- Carries the fixed millimetre scale of a micrometer and turns to set zero.
- Datum: frame face at the sleeve's front end, z = 0.
- Inside: a barrel Ø12.95. A nut flange Ø14 stands at z = 31.2 and must never clamp the sleeve.
- Three bowed springs on the barrel press outward with about 50 N each near z = 9.5. The sleeve is slid on over them from the rear.
- Outside: a thimble with a Ø15 bore. Its edge stands at z = 3 for a reading of 0 and at z = 28 for 25 mm, moving 0.5 mm a turn.
- A pin spanner for a 1.5 mm hole turns the sleeve; it must reach when the reading is 0.
- Hands, oil and coolant mist; the scale must stay legible.
- 5,000 a year.

The sleeve fills a narrow ring: bore 13 mm over the barrel, outside 14.8 mm under the thimble, so a 0.9 mm wall. It is 31.05 mm long, 0.15 short of the flange, which keeps it free after plating.

Turning from free-cutting steel tube wastes little metal, and satin chrome protects the surface and cuts glare. The front of the bore has a 0.3 mm chamfer to ride over the springs.

Millimetre lines lie on one side of the datum line and halves on the other, so neighbouring lines are not confused. Every fifth millimetre is longer, 24° against 15°. All are 90° vees 0.08 mm deep, which hardly weaken the wall. Beyond the ends of the long lines stand the figures 0, 5, 10, 15, 20 and 25, 1.5 mm high; without them the fives would have to be counted from zero. Their floor is flat and 0.12 mm deep at mid-height, because the round sleeve falls away by 0.04 mm at their tops and feet and 0.08 mm must be left there. The wall under them is still 0.78 mm.

Bare chrome lines would look like the ground around them, so lines and figures are filled with black lacquer after plating. It is wiped flush, to pass under the thimble, and baked to stand up to oil and coolant mist.

The 1.5 mm spanner hole is opposite the datum line at z = 2. Its edge ends at 2.75, just clear of the thimble at zero.

CAD program (CadQuery, mm):

```python
"""Sleeve."""

import cadquery as cq

RANGE = 25
LEAD = 0.5
TICK_DEPTH = 0.08  # 90 degree vee
EDGE = 0.3
BOSS_END = 46
BARREL_X = 28.2
BARREL_L = 49
SPIGOT_L = BOSS_END - BARREL_X
THIMBLE_BORE, THIMBLE_PLAY = 15, 0.2
SLEEVE_D, ZERO_Z = THIMBLE_BORE - THIMBLE_PLAY, 3
SLEEVE_FLOAT = 0.15  # the sleeve stands against the boss and clears the main nut's flange
SLEEVE_BORE, SLEEVE_L = 13, BARREL_L - SPIGOT_L - SLEEVE_FLOAT
TICK_START, TICK_SHORT, TICK_LONG = 3, 18, 27  # degrees from the datum line
DATUM_L = ZERO_Z + RANGE + 1
FIGURE_W, FIGURE_H, FIGURE_STEP = 0.8, 1.5, 1.05
FIGURE_DEPTH = 0.12  # flat floor; 0.08 is left at the figures' tops and feet
FIGURE_ANGLE = TICK_LONG + 9  # degrees from the datum line to the figures' middle
FIVE = [(0, 1.5), (0.8, 1.5), (0.8, 1.3), (0.2, 1.3), (0.2, 0.9), (0.65, 0.9), (0.8, 0.75),
        (0.8, 0.15), (0.65, 0), (0, 0), (0, 0.2), (0.6, 0.2), (0.6, 0.7), (0, 0.7)]
FIGURES = {  # outlines from the lower left corner, strokes 0.2 wide
    "0": [[(0.15, 0), (0.65, 0), (0.8, 0.15), (0.8, 1.35), (0.65, 1.5), (0.15, 1.5), (0, 1.35), (0, 0.15)],
          [(0.2, 0.2), (0.6, 0.2), (0.6, 1.3), (0.2, 1.3)]],
    "1": [[(0.4, 0), (0.6, 0), (0.6, 1.5), (0.45, 1.5), (0.15, 1.2), (0.15, 0.95), (0.4, 1.2)]],
    "2": [[(x, FIGURE_H - y) for x, y in FIVE]],  # a 5 upside down
    "5": [FIVE],
}
SPANNER_D = 1.5
SLEEVE_HOLE_Z = 2  # spanner hole, opposite the datum line


def half_section(*points):
    """A face to revolve about Z, from (diameter, z) corners."""
    return cq.Workplane("XZ").polyline([(d / 2, z) for d, z in points]).close()


def sleeve_ticks():
    """Place, first and last angle of each tick: millimetres below the datum line, halves above it."""
    whole = [(ZERO_Z + mm, TICK_START, TICK_SHORT if mm % 5 else TICK_LONG) for mm in range(RANGE + 1)]
    return whole + [(ZERO_Z + mm + LEAD, -TICK_SHORT, -TICK_START) for mm in range(RANGE)]


def figure(digit, left):
    """The cut of one figure from z = left, upright to a reader who has the thimble on the right."""
    outline = cq.Workplane(cq.Plane((SLEEVE_D / 2 - FIGURE_DEPTH, FIGURE_H / 2, left), (0, 0, 1), (1, 0, 0)))
    for points in FIGURES[digit]:
        outline = outline.polyline(points).close()
    return outline.extrude(2 * FIGURE_DEPTH).rotate((0, 0, 0), (0, 0, 1), FIGURE_ANGLE).val()


root, rim, w = SLEEVE_D - 2 * TICK_DEPTH, SLEEVE_D + 2 * TICK_DEPTH, 2 * TICK_DEPTH
sleeve = half_section(
    (SLEEVE_BORE + 2 * EDGE, 0), (SLEEVE_D, 0), (SLEEVE_D, SLEEVE_L), (SLEEVE_BORE, SLEEVE_L), (SLEEVE_BORE, EDGE)
).revolve(360, (0, 0, 0), (0, 1, 0))
ticks = [
    half_section((root, z), (rim, z - w), (rim, z + w))
    .revolve(last - first, (0, 0, 0), (0, 1, 0))
    .rotate((0, 0, 0), (0, 0, 1), first)
    .val()
    for z, first, last in sleeve_ticks()
]
sleeve = sleeve.cut(cq.Workplane(obj=cq.Compound.makeCompound(ticks)))

# datum line
datum = cq.Workplane("XY").polyline([(root / 2, 0), (rim / 2, -w), (rim / 2, w)]).close().extrude(DATUM_L)
sleeve = sleeve.cut(datum)

# figures at the long lines; lines and figures are filled with black lacquer after plating
figures = [
    figure(digit, ZERO_Z + mm - (FIGURE_W + (len(str(mm)) - 1) * FIGURE_STEP) / 2 + k * FIGURE_STEP)
    for mm in range(0, RANGE + 1, 5)
    for k, digit in enumerate(str(mm))
]
sleeve = sleeve.cut(cq.Workplane(obj=cq.Compound.makeCompound(figures)))

spanner_hole = (
    cq.Workplane("YZ", origin=(-SLEEVE_D / 2, 0, SLEEVE_HOLE_Z))
    .circle(SPANNER_D / 2)
    .extrude(SLEEVE_D / 2)
)
sleeve = sleeve.cut(spanner_hole)

result = sleeve
```
